One shaft carries the rotor, brake hub and encoder disc of a stepping motor, 3,000 a year. Positions run rearward from the mounting face. The output end is plain, 6.35 mm across, and stands 20.6 mm ahead of the face; it takes 78 N sideways at 20 mm and 15 N lengthwise. Two bearings, bore 8 and 7 mm wide with inner rings 12.5 mm across, start at 1.1 and 39 mm. Two toothed steel packs with 10 mm bores lie at 12 to 22.5 and 24.5 to 35 mm, with an axially magnetised ring between them. Their 3 mm keys must stand a quarter turn apart. A brake hub, bore 6 with a 2 mm keyway, lies from 50.7 to 62.7 mm, must not shift, and brings 1.3 N m. A lip seal for 6 mm runs at 82.5 to 86.5. The encoder hub, bore 4, starts at 95.5 mm, is 7 mm long and has an M3 set screw 4 mm from its front. Speed reaches 1,500 rpm.

A magnetic shaft would short the ring magnet between the two packs, so I use stainless 303, which is nearly non-magnetic and turns well. It is turned from bar, then the seats are ground between centres so that they run true to each other.

Diameters step down both ways from an 11.5 mm collar, so every piece slides on from its own end. The collar stops the front bearing and the first pack, and stays inside the 12.5 mm inner ring. The packs press onto 10.03 mm. The shoulder at 39 mm stops the rear bearing, those at 50.7 and 95.5 the two hubs. A circlip groove at 62.7 mm holds the brake hub.

Bending stress peaks where the 6.35 mm end meets the bearing seat: 78 × 20.6 / 25.1 = 64 MPa. Closed keyways take the keys, and a flat at the tip takes the set screw.

CAD program (FreeCAD, mm):

```python
"""Shaft. z = 0 is the mounting face."""

import math
import FreeCAD as App
import Part
from FreeCAD import Vector

OUTPUT_D = 6.35
OUTPUT_L = 20.6
STATOR_AT = 14.5
REAR_BELL_AT = 32.5
HOUSING_AT = 49
ENCODER_AT = 88
EDGE = 0.3  # chamfer of edges and lead-ins
SHEET = 0.5
END_SHEETS = 5  # smaller ones at each end are the bells' register
FACE_T = 0.3  # the outermost sheets as ground. The sheets are stacked to a gauge, not counted, and the bonded stack is faced to STACK_L +-0.03
REGISTER_L = END_SHEETS * SHEET + FACE_T
STACK_AT = STATOR_AT - REGISTER_L
STACK_END_AT = REAR_BELL_AT + REGISTER_L
STACK_L = STACK_END_AT - STACK_AT
STACK_MIDDLE = STACK_AT + STACK_L / 2
ROTOR_HOLE = 10
MAGNET_T = 2
CUP_SHEETS = 21
CUP_L = CUP_SHEETS * SHEET
MAGNET_AT = STACK_MIDDLE - MAGNET_T / 2
CUP_PLACES = [(MAGNET_AT - CUP_L, 0), (MAGNET_AT + MAGNET_T, 90)]  # from, turn: the keyways stand a quarter turn apart, which is 12.5 teeth
ROTOR_AT = CUP_PLACES[0][0]
ROTOR_KEY_W = 3
ROTOR_KEY_L = 10
ROTOR_KEYWAY_DEPTH = 1.8
BEARING_BORE = 8
BEARING_W = 7
WAVE_H = 0.9  # 0.85 to 1.35 with all tolerances and the bearings' play; 1.9 when free, which gives 23 to 44 N against the rated thrust of 15
WAVE_AT = 0.2
FRONT_BEARING_AT = WAVE_AT + WAVE_H
REAR_BEARING_AT = 39  # it locates the shaft, next to brake and encoder
SPIGOT_L = 1.5
BRAKE_AT = HOUSING_AT + SPIGOT_L
BRAKE_BORE = 6
BRAKE_HUB_L = 12
BRAKE_HUB_AT = BRAKE_AT + 0.2  # a hard pull on the shaft lands the hub on the rear bell, before the code disc meets anything
KEY_W = 2
KEY_L = 10
KEYWAY_DEPTH = 1.2
KEY_AT = BRAKE_HUB_AT + BRAKE_HUB_L / 2
CIRCLIP_AT = BRAKE_HUB_AT + BRAKE_HUB_L
CIRCLIP_GROOVE_D = 5.7
CIRCLIP_GROOVE_W = 0.8
BOARD_SEAT = 3.6
BOARD_T = 1.6
BOARD_TOP = BOARD_SEAT + BOARD_T
READER_H, READER_GAP = 1.05, 1.25  # the hub's stop on the shaft holds the gap within 0.2, and the reader bears 0.4
DISC_SEAT = BOARD_TOP + READER_H + READER_GAP
HUB_L = 7
HUB_BORE = 4
HUB_AT = ENCODER_AT + DISC_SEAT
CENTRE_D, CENTRE_ANGLE = 2.4, 60
TIP_CENTRE_D = 1.7
JOURNAL_D = BEARING_BORE + 0.005  # k5
JOURNAL_RUN = 0.5  # past the front bearing
COLLAR_D = 11.5
ROTOR_SEAT_D = ROTOR_HOLE + 0.03
TAIL_D = BRAKE_BORE - 0.02
TIP_D = HUB_BORE - 0.02
TIP_FLAT = 1.6  # from the axis
TIP_FLAT_L = 5
SHAFT_END_AT = HUB_AT + HUB_L - 0.3
SHAFT_STEPS = [  # diameter, from, to
    (OUTPUT_D, -OUTPUT_L, FRONT_BEARING_AT - JOURNAL_RUN),
    (JOURNAL_D, FRONT_BEARING_AT - JOURNAL_RUN, FRONT_BEARING_AT + BEARING_W),
    (COLLAR_D, FRONT_BEARING_AT + BEARING_W, ROTOR_AT),
    (ROTOR_SEAT_D, ROTOR_AT, REAR_BEARING_AT),
    (JOURNAL_D, REAR_BEARING_AT, BRAKE_HUB_AT),  # its end is the brake hub's stop
    (TAIL_D, BRAKE_HUB_AT, HUB_AT),
    (TIP_D, HUB_AT, SHAFT_END_AT),
]
KEYWAYS = [  # middle, turn, width, length, and the floor from the axis
    *[(start + CUP_L / 2, turn, ROTOR_KEY_W, ROTOR_KEY_L, ROTOR_SEAT_D / 2 - ROTOR_KEYWAY_DEPTH) for start, turn in CUP_PLACES],
    (KEY_AT, 0, KEY_W, KEY_L, TAIL_D / 2 - KEYWAY_DEPTH),
]


def lean(depth, draft):
    return depth * math.tan(math.radians(draft))


def ring(outside, inside, length):
    return Part.makeCylinder(outside / 2, length).cut(Part.makeCylinder(inside / 2, length))


def centre_depth(diameter):
    return lean(diameter / 2, 90 - CENTRE_ANGLE / 2)


def keyway(middle, turn, width, length, floor):
    r = width / 2
    low = middle - length / 2 + r
    high = middle + length / 2 - r
    outline = Part.Wire([
        Part.LineSegment(Vector(r, floor, low), Vector(r, floor, high)).toShape(),
        Part.Arc(Vector(r, floor, high), Vector(0, floor, high + r), Vector(-r, floor, high)).toShape(),
        Part.LineSegment(Vector(-r, floor, high), Vector(-r, floor, low)).toShape(),
        Part.Arc(Vector(-r, floor, low), Vector(0, floor, low - r), Vector(r, floor, low)).toShape(),
    ])
    slot = Part.Face(outline).extrude(Vector(0, width, 0))
    return slot.rotated(Vector(0, 0, 0), Vector(0, 0, 1), turn)


# half section as (radius, z), with the centres and lead-ins
corners = [(0, -OUTPUT_L + centre_depth(CENTRE_D)), (CENTRE_D / 2, -OUTPUT_L)]
for diameter, start, end in SHAFT_STEPS:
    radius = diameter / 2
    if diameter == COLLAR_D:
        corners += [(radius, start), (radius, end)]
    elif end < ROTOR_AT:
        corners += [(radius - EDGE, start), (radius, start + EDGE), (radius, end)]
    else:
        corners += [(radius, start), (radius, end - EDGE), (radius - EDGE, end)]
corners += [(TIP_CENTRE_D / 2, SHAFT_END_AT), (0, SHAFT_END_AT - centre_depth(TIP_CENTRE_D))]
points = [Vector(radius, 0, z) for radius, z in corners]
section = Part.Face(Part.makePolygon(points + points[:1]))
shaft = section.revolve(Vector(0, 0, 0), Vector(0, 0, 1), 360)

for middle, turn, width, length, floor in KEYWAYS:
    shaft = shaft.cut(keyway(middle, turn, width, length, floor))

groove = ring(COLLAR_D, CIRCLIP_GROOVE_D, CIRCLIP_GROOVE_W)
shaft = shaft.cut(groove.translated(Vector(0, 0, CIRCLIP_AT)))

flat = Part.makeBox(TIP_D, 1, TIP_FLAT_L, Vector(-TIP_D / 2, TIP_FLAT, SHAFT_END_AT - TIP_FLAT_L))
shaft = shaft.cut(flat)

result = shaft
Part.show(result)
```
